- The adjustable front of a sprayer's nozzle: 0.5 to 1.0 L/min at 3 bar, from a hollow cone to a jet within 1¼ turns by hand.
- Datum z = 0: the tip of the swirl core inside, spray direction positive. Screwed home, the cap rests on it.
- Swirl core: tip 7.4 mm across, with a 3.6 mm swirl chamber in its face, fed by two off-centre slots.
- Its O-ring, 1.5 mm cord on a 7.24 mm root, is centred at z = −7. It must seal over the whole adjustment.
- Its outside thread: 12 mm, root 10.4, pitch 2, 30° flanks, from z = −19.5 to −13.5.
- A nut behind ends at z = −22.
- The cap comes off for cleaning. Wet gloves, sun, garden chemicals.
- Make 100,000 a year.

The orifice sets the flow. At 3 bar water leaves at 24.5 m/s, and through 1.2 mm that would be 1.7 L/min. A swirl nozzle passes roughly 40% of it, or 0.7 L/min. That is the cone. A jet doesn't spin, and the orifice then passes roughly 80%, or 1.3 L/min: 0.3 too much. The orifice is therefore 1.0 mm, for which the full figure is 1.15 L/min. I expect 0.9 L/min of it as a jet. As a cone I expect 0.52, barely above the least allowed, since the same slots feed a smaller hole and its share rises to some 45%. Both are to be tested. A cone leads from the 3.6 mm chamber to the orifice, which is parallel for 0.8 mm and then flares out, clear of the spray.

Screwed home, the cap closes the chamber and the liquid spins. Turned back 1¼ turns, it stands 2.5 mm off, and the deeper chamber lets the spin die to a jet.

Over that travel the O-ring runs in a smooth bore of about 9.6 mm, which squeezes it by 20%. The thread behind it is wider, at 10.6 mm, so the ring passes it untouched when the cap comes off.

The cap is a red moulding in UV-stabilised PP, easy to find in grass, with twelve ribs for wet fingers. Its inside thread is cut after moulding.

CAD program (FreeCAD, mm):

```python
"""Nozzle cap, with z = 0 at its mouth; the swirl core's tip, the brief's datum, is at z = 20.5."""

import FreeCAD as App
import Part
from FreeCAD import Vector
from math import radians, tan

DRAFT = 0.6
SLOPE = tan(radians(DRAFT))
NOZZLE_THREAD = (10.4, 12, 2, 0.3, 30, 3)
THREAD_PLAY = 0.2
NOZZLE_CAP = (23.5, 20.5, (16.5, 15), (12, 1.6, 18.5, 16.6), 1)
NOZZLE_COLLAR = 6  # plain above the ribs
ORIFICE = 1.0  # the jet sets it: 1.2 would pass too much
NOZZLE_BORE = 9.5

Z_AXIS = Vector(0, 0, 1)


def outline(*points):
    """A closed wire through (radius, height) points."""
    corners = [Vector(r, 0, z) for r, z in points]
    return Part.makePolygon(corners + corners[:1])


def turned(*points):
    """Revolves a half section of (radius, height) points."""
    return Part.Face(outline(*points)).revolve(Vector(0, 0, 0), Z_AXIS, 360)


def cored(d, z0, z1):
    """A cored hole, d across at z0, that widens by its draft toward z1."""
    return turned((0, z0), (d / 2, z0), (d / 2 + SLOPE * abs(z1 - z0), z1), (0, z1))


def helix(thread, turns, play=0):
    """The numbered turns of a thread, turn 0 from half a pitch above z = 0; with play, the groove that it runs in."""
    root, crest, pitch, width, flank, _ = thread
    inner, outer, tip = root / 2 - 0.1, crest / 2 + play, (width + play) / 2
    foot = tip + (outer - inner) * tan(radians(flank))
    profile = outline((inner, -foot), (outer, -tip), (outer, tip), (inner, foot))
    path = Part.Wire(Part.makeHelix(pitch, pitch, root / 2).Edges)
    turn = path.makePipeShell([profile], True, True)
    return [turn.translated(Vector(0, 0, (k + 0.5) * pitch)) for k in turns]


def run_out(thread):
    """Diameter, start and end of the groove in which a nut's thread ends."""
    end = (thread[5] + 0.5) * thread[2]
    return thread[1] + 3 * THREAD_PLAY, end - thread[2] / 3, end + thread[2]


def inside_thread(body, thread):
    """Cuts the thread into the nut being built."""
    d, start, end = run_out(thread)
    body = body.cut(turned((0, start), (d / 2, start), (d / 2, end), (0, end)))
    for turn in helix(thread, range(-1, thread[5]), THREAD_PLAY):
        body = body.cut(turn)
    return body


def rib_section(z, d, w):
    """A rib's rounded outline at height z, w wide, with its outer side at d / 2."""
    r = 0.5
    inner, outer, side = d / 2 - 4 + r, d / 2 - r, w / 2 - r
    centres = [(outer, side), (inner, side), (inner, -side), (outer, -side)]
    arcs = [
        Part.makeCircle(r, Vector(x, y, z), Z_AXIS, 90 * k, 90 * (k + 1))
        for k, (x, y) in enumerate(centres)
    ]
    edges = []
    for k, arc in enumerate(arcs):
        edges += [Part.makeLine(arcs[k - 1].Vertexes[-1].Point, arc.Vertexes[0].Point), arc]
    return Part.Wire(edges)


def nut(sizes, bore, plain=1.2):
    """A ribbed nut as moulded, with its mouth on z = 0."""
    length, depth, (mouth, top), (count, width, wide, narrow), knee = sizes
    body = turned((0, 0), (mouth / 2 - knee / 4, 0), (mouth / 2, knee), (top / 2, length - 1), (top / 2 - 1, length), (0, length))
    sections = [
        rib_section(z, d, w)
        for z, d, w in (
            (0.2, mouth - knee / 2 + 0.6, 0.85 * width),
            (knee, wide, width),
            (knee + 2.2, wide - 0.1, 0.97 * width),
            (length - plain, narrow, 0.75 * width),
        )
    ]
    rib = Part.makeLoft(sections, True, True)
    ribs = [rib.rotated(Vector(0, 0, 0), Z_AXIS, k * 360 / count) for k in range(count)]
    return body.multiFuse(ribs).cut(cored(bore, depth, 0))


def minor(thread):
    """The bore of a nut."""
    return thread[0] + THREAD_PLAY


threaded = True

length, depth = NOZZLE_CAP[:2]
hole, lead = minor(NOZZLE_THREAD) / 2, run_out(NOZZLE_THREAD)[2] + 0.8  # the ring passes the thread untouched
cap = nut(NOZZLE_CAP, NOZZLE_BORE, plain=NOZZLE_COLLAR)
cap = cap.cut(turned((0, 0), (hole + 0.1, 0), (hole, lead), (NOZZLE_BORE / 2, lead + 0.8), (0, lead + 0.8)))
cap = cap.cut(turned((0, depth), (1.8, depth), (ORIFICE / 2, depth + 1), (ORIFICE / 2, length - 1.2), (4.4, length - 0.8), (5, length), (0, length)))
if threaded:
    cap = inside_thread(cap, NOZZLE_THREAD)

result = cap.removeSplitter()
Part.show(result)
```
